On the face of a radiotherapy gantry, staff read the angle from a round scale, and lit digits from a readout behind it.

- The scale covers a full turn in steps of 5°, with every tenth degree easy to tell apart.
- The readout, 220 by 120 mm, sits in the middle, about 3 mm behind the scale's back. It must be legible through it.
- A metal trim ring covers everything beyond a radius of 206 mm. Six M4 screws on a 426 mm circle pass through ring and scale into the gantry.
- A pilot lamp with a 12 mm barrel sits 125 mm left of the centre and 145 mm below it.
- It is wiped with mild cleaner and turns with the gantry.

Digits behind the scale call for a transparent sheet, so this is dark acrylic, 5 mm thick and 440 mm across. It covers the readout without a window, which leaves no edge to collect dirt.

The laser that cuts the disc also engraves it. Thirty-six long lines mark every tenth degree, from a radius of 181 to 203 mm. Thirty-six short ones between them start at 191 mm. All are 0.6 mm wide and 0.3 mm deep, and end 3 mm inside the trim ring.

The long lines are all alike and turn with the gantry, so without figures no angle could be read from them. The laser therefore also engraves figures 10 mm high at every 30°, centred on a radius of 170 mm, between readout and lines. They start with 0 at the top of the upright gantry and rise anticlockwise as seen from the front, so that the topmost line gives the angle as the gantry turns clockwise. Each figure stands upright when its line is on top. It is made of straight bars 1.2 mm wide, twice the width of the lines, and is as deep as they are.

Six 4.5 mm holes give the M4 screws play, and the ring spreads their pressure over the rim. The lamp has a 12.4 mm hole. It lies on the scale and hides one long line, so that angle is read from the lines beside it. With no bends or threads, the sheet comes off the laser finished.

CAD program (build123d, mm):

```python
"""Dial."""

import math
from collections import namedtuple
from build123d import *

def polar(radius, degrees):
    return radius * math.cos(math.radians(degrees)), radius * math.sin(math.radians(degrees))


def circle_of(d, count, start=0.0):
    return [polar(d / 2, start + 360 * k / count) for k in range(count)]


CLEAR = {3: 3.4, 4: 4.5, 5: 5.5, 6: 6.6, 8: 9, 10: 11, 12: 13.5, 16: 17.5, 20: 22, 24: 26}  # ISO 273
TICK_W, TICK_DEEP = 0.6, 0.3
Ticks = namedtuple("Ticks", "inner outer first pitch count")
DIAL_D, BEZEL_W, DIAL_T = 440, 14, 5
DIAL_SCREWS = circle_of(DIAL_D - BEZEL_W, 6)
DIAL_LAMP, DIAL_TICKS = (-125, -145), [Ticks(181, 203, 0, 10, 36), Ticks(191, 203, 5, 10, 36)]
FIGURE_R, FIGURE_STEP, DIGIT_PITCH = 170, 30, 8
# Digits 6 wide and 10 high are made of bars: the middle of each bar, its size, and the digits that have it
DIGIT_BARS = [
    ((0, 4.4), (6, 1.2), "02356789"),
    ((0, 0), (6, 1.2), "2345689"),
    ((0, -4.4), (6, 1.2), "0235689"),
    ((-2.4, 2.2), (1.2, 5.6), "045689"),
    ((2.4, 2.2), (1.2, 5.6), "01234789"),
    ((-2.4, -2.2), (1.2, 5.6), "0268"),
    ((2.4, -2.2), (1.2, 5.6), "013456789"),
]
CUT = Mode.SUBTRACT


def holes(points, d):
    with Locations(*points):
        Circle(d / 2, mode=CUT)


def engrave(ticks, z):
    with BuildSketch(Plane.XY.offset(z)) as marks:
        with PolarLocations((ticks.inner + ticks.outer) / 2, ticks.count, ticks.first, ticks.pitch * ticks.count):
            Rectangle(ticks.outer - ticks.inner, TICK_W)
    extrude(marks.sketch, -TICK_DEEP, mode=CUT)


def engrave_figures(z):
    """They rise anticlockwise from 0 at the top, and each stands upright when its line is topmost."""
    digits = [(angle, (k - (len(str(angle)) - 1) / 2) * DIGIT_PITCH, digit) for angle in range(0, 360, FIGURE_STEP) for k, digit in enumerate(str(angle))]
    with BuildSketch(Plane.XY.offset(z)) as figures:
        for (x, y), size, users in DIGIT_BARS:
            with Locations(*[Rot(0, 0, angle) * Pos(across + x, FIGURE_R + y) for angle, across, digit in digits if digit in users]):
                Rectangle(*size)
    extrude(figures.sketch, -TICK_DEEP, mode=CUT)


with BuildPart() as part:
    with BuildSketch():
        Circle(DIAL_D / 2)
        holes(DIAL_SCREWS, CLEAR[4])
        holes([DIAL_LAMP], 12.4)
    extrude(amount=DIAL_T)
    for ticks in DIAL_TICKS:
        engrave(ticks, DIAL_T)
    engrave_figures(DIAL_T)

result = part.part
```
